One of a pair, this jaw latches into the groove of a dental bur (1.35 mm core, 2.35 mm shank) and must hold a 45 N pull alone while the bur spins. With the bur's axis as origin and the carrying floor as height zero, it swings on a 0.7 mm post at x −2.35, y 1.4, over a 4.4 mm hole in the floor, under a washer 0.5 mm up with a 5.2 mm hole; a lug from x 2.05 to 3.0 stops it at y 0.8. A 0.45 mm spring wire pushes it shut at x −1.375, y 1.98. To open it, a 45° cone, 2.95 mm across at its tip and 4.05 mm above, comes down 0.8 mm from a height of 1.25 mm. Burs must latch by themselves when pushed in from below; 4,000 a year, oiled and steamed.

The bur's pull should press the jaw onto the floor, not swing it, so the jaw is a flat plate in stainless 420, milled, parted off and hardened.

It is 0.4 mm thick, which leaves 0.1 mm under the washer. Its straight edge is the lip. At y 0.8 it clears the spinning core by 0.13 mm and lies 0.38 mm under the shank's shoulder. The lip spans 4.1 mm of the hole: 45 N gives 22.5 N × 1.85 mm on a section of 1.9 × 0.4 mm, less its chamfer, or about 900 MPa, which 52 HRC steel bears. The chamfer, 0.25 mm on the lower edge, lets a rising bur push the jaw aside, provided that the bur's own end is bevelled by more than 0.13 mm.

A rib stands up through the washer's hole to 1.3 mm, just into the cone's reach, with its face at y 1.55. The full cone swings the jaw 12.5° and takes the lip to 1.28 mm from the axis, clear of the shank. A slanted notch, 1 mm wide, holds the spring's end and gives it room as the jaw turns.

The part in FreeCAD (millimetres):

```python
"""Left jaw. Its straight edge is the lip that lies in the bur's groove, chamfered below to let the bur in; the button's cone bears on the edge of its rib."""

import FreeCAD as App
import Part
from FreeCAD import Vector
from math import cos, radians, sin, sqrt

POST_X = -2.35
POST_Y = 1.4
JAW_R, JAW_X, JAW_Y, JAW_T, JAW_HOLE = 3.35, -0.55, -0.55, 1.3, 0.8
LIP_Y, LIP_T, LIP_LEAD = 0.8, 0.4, 0.25
RIB_X, RIB_Y, RIB_L, RIB_W = -0.7, 1.55, 0.9, 0.35
C_WIRE, C_X, C_R, C_ARC, C_HOOK_R, C_LEG = 0.45, 0.3, 3.55, 220, 0.7, 0.7  # hooked near the posts, where the jaws move least
NOTCH_W, NOTCH_SLANT = 1, 20  # slanted, so that it clears the hook when the jaw is open
NOTCH_X = C_X + (C_R - C_HOOK_R) * cos(radians(C_ARC / 2)) - C_HOOK_R
NOTCH_Y = (C_R - C_HOOK_R) * sin(radians(C_ARC / 2)) - C_LEG + (NOTCH_W**2 - C_WIRE**2) ** 0.5 / 2  # centre of its round end
side = 1

half_lip = sqrt(JAW_R**2 - (LIP_Y - JAW_Y) ** 2)
notch_end = Part.Arc(Vector(-NOTCH_W / 2, 0, 0), Vector(0, -NOTCH_W / 2, 0), Vector(NOTCH_W / 2, 0, 0))
notch_sides = Part.makePolygon([
    Vector(NOTCH_W / 2, 0, 0),
    Vector(NOTCH_W / 2, 2 * NOTCH_W, 0),
    Vector(-NOTCH_W / 2, 2 * NOTCH_W, 0),
    Vector(-NOTCH_W / 2, 0, 0),
])
notch = Part.Face(Part.Wire([notch_end.toShape()] + notch_sides.Edges)).extrude(Vector(0, 0, LIP_T))
notch.Placement = App.Placement(Vector(NOTCH_X, NOTCH_Y, 0), App.Rotation(Vector(0, 0, 1), -NOTCH_SLANT))
rib = Part.makeBox(RIB_L, RIB_W, JAW_T, Vector(RIB_X, RIB_Y, 0))
post_hole = Part.makeCylinder(JAW_HOLE / 2, JAW_T, Vector(POST_X, POST_Y, 0))

lip_start = Vector(JAW_X - half_lip, LIP_Y, 0)
lip_end = Vector(JAW_X + half_lip, LIP_Y, 0)
back = Part.Arc(lip_start, Vector(JAW_X, JAW_Y + JAW_R, 0), lip_end)
lip = Part.LineSegment(lip_end, lip_start)
jaw = Part.Face(Part.Wire([back.toShape(), lip.toShape()])).extrude(Vector(0, 0, LIP_T))
lead_edges = [e for e in jaw.Edges if isinstance(e.Curve, Part.Line) and e.CenterOfMass.z < 1e-6]
jaw = jaw.makeChamfer(LIP_LEAD, lead_edges)
jaw = jaw.cut(notch).fuse(rib).cut(post_hole).removeSplitter()
if side < 0:
    jaw = jaw.mirror(Vector(0, 0, 0), Vector(0, 1, 0))

result = jaw
Part.show(result)
```
